Each side of a crawler's hull needs a foot for the small gas spring that helps its camera lift. Datum: the spring's lower pivot, and the hull's flat side.

- Spring eye: 4 thick, 8 across, hole 4.1, with its middle 9.6 out from the hull.
- The spring leaves the eye rearward, and swings between 14 and 23° above horizontal.
- Hull wall, flat aluminium: from 44 below the pivot to 20 above.
- A gear case begins 10.5 behind the pivot; a bumper's back lies 10 ahead of it and reaches 16 out, but only from 34 to 16 below the pivot.
- Spring force 10 N. Knocks from pipe joints matter more.
- The spring must come off without removing the bracket.
- Wet, gritty surroundings.
- 400 a year.

Ten newtons would allow a bent tab, but this corner gets knocked, so I mill a solid block of anodised 6061. It is 20 wide, to fit the 20.5 between bumper and gear case. Centred on the pivot it would touch the bumper, so it is set 0.25 further back before the screws are tightened; their 4.5 mm holes allow that.

At 14 thick the block ends 2 short of the bumper's end, but the bumper shelters only the screwed part. Slot and pin lie above it, and the pin's 3 mm head stands 17.1 out, so they take knocks from ahead themselves. Struck edge-on at its top, the 2.2 mm outer cheek yields at about 2.2 × 20² / 6 × 276 / 15 = 2700 N, against some 180 N that the wheels can push. The pin's head remains the weak spot in a sharp knock.

A slot of 4.4 takes the 4 mm eye with 0.2 on each side. It is open at the top and at both edges, so the spring drops in from above and swings freely.

The pin carries the eye on both sides: a 4 mm hole in the outer cheek, and an M3 thread in the 7.4 mm wall behind the slot. Unscrewing that pin frees the spring while the bracket stays put.

Two M4 cap screws, 17 and 32 below the pivot, hold the block to the hull, with their heads sunk by 4 mm. The top corners are rounded by 7 mm and the lower ones by 3.

The part in FreeCAD (millimetres):

```python
"""Strut bracket. Its x is the height above the pin, and z = 0 lies on the hull's side."""

import FreeCAD as App
import Part
from FreeCAD import Vector

CLEARANCE = {3: 3.4, 4: 4.5, 5: 5.5}
HULL_W = 92
SIDE = HULL_W / 2
HULL_CORNER = 3
BUSH_FLANGE, SIDE_PLAY = 1, 0.1
LINK_X = SIDE + BUSH_FLANGE + SIDE_PLAY
STRUT_PIN_D = 4
STRUT_X = LINK_X + 8.5
STRUT_FOOT = (-136, 66)
BRACKET_W, BRACKET_T, BRACKET_Z, BRACKET_SCREWS_Z, BRACKET_SLOT, BRACKET_SLOT_Z = 20, 14, (25, 73), (34, 49), 4.4, 58
DOWN = Vector(0, 0, -1)


def block(x, y, z):
    return Part.makeBox(x[1] - x[0], y[1] - y[0], z[1] - z[0], Vector(x[0], y[0], z[0]))


def bore(point, d, depth):
    return Part.makeCylinder(d / 2, depth, point, DOWN)


def counterbored(point, d, depth, sunk):
    """For ISO 4762."""
    return bore(point, CLEARANCE[d], depth).fuse(bore(point, 1.5 * d + 2, sunk))


def upright_edges(shape, x):
    """The edges along z at this x."""
    return [
        e for e in shape.Edges
        if e.BoundBox.ZLength > BRACKET_T / 2 and abs(e.CenterOfMass.x - x) < 0.01
    ]


low, high = (z - STRUT_FOOT[1] for z in BRACKET_Z)
slot = STRUT_X - SIDE - BRACKET_SLOT / 2

bracket = block((low, high), (-BRACKET_W / 2, BRACKET_W / 2), (0, BRACKET_T))
bracket = bracket.makeFillet(high, upright_edges(bracket, high))
bracket = bracket.makeFillet(HULL_CORNER, upright_edges(bracket, low))
bracket = bracket.cut(
    block((BRACKET_SLOT_Z - STRUT_FOOT[1], high), (-BRACKET_W, BRACKET_W), (slot, slot + BRACKET_SLOT))
)

pin = Vector(0, 0, BRACKET_T)
bracket = bracket.cut(bore(pin, STRUT_PIN_D, BRACKET_T - slot))
bracket = bracket.cut(bore(pin, 3, BRACKET_T))
for z in BRACKET_SCREWS_Z:
    bracket = bracket.cut(counterbored(Vector(z - STRUT_FOOT[1], 0, BRACKET_T), 4, BRACKET_T, 4))

result = bracket.removeSplitter()
Part.show(result)
```
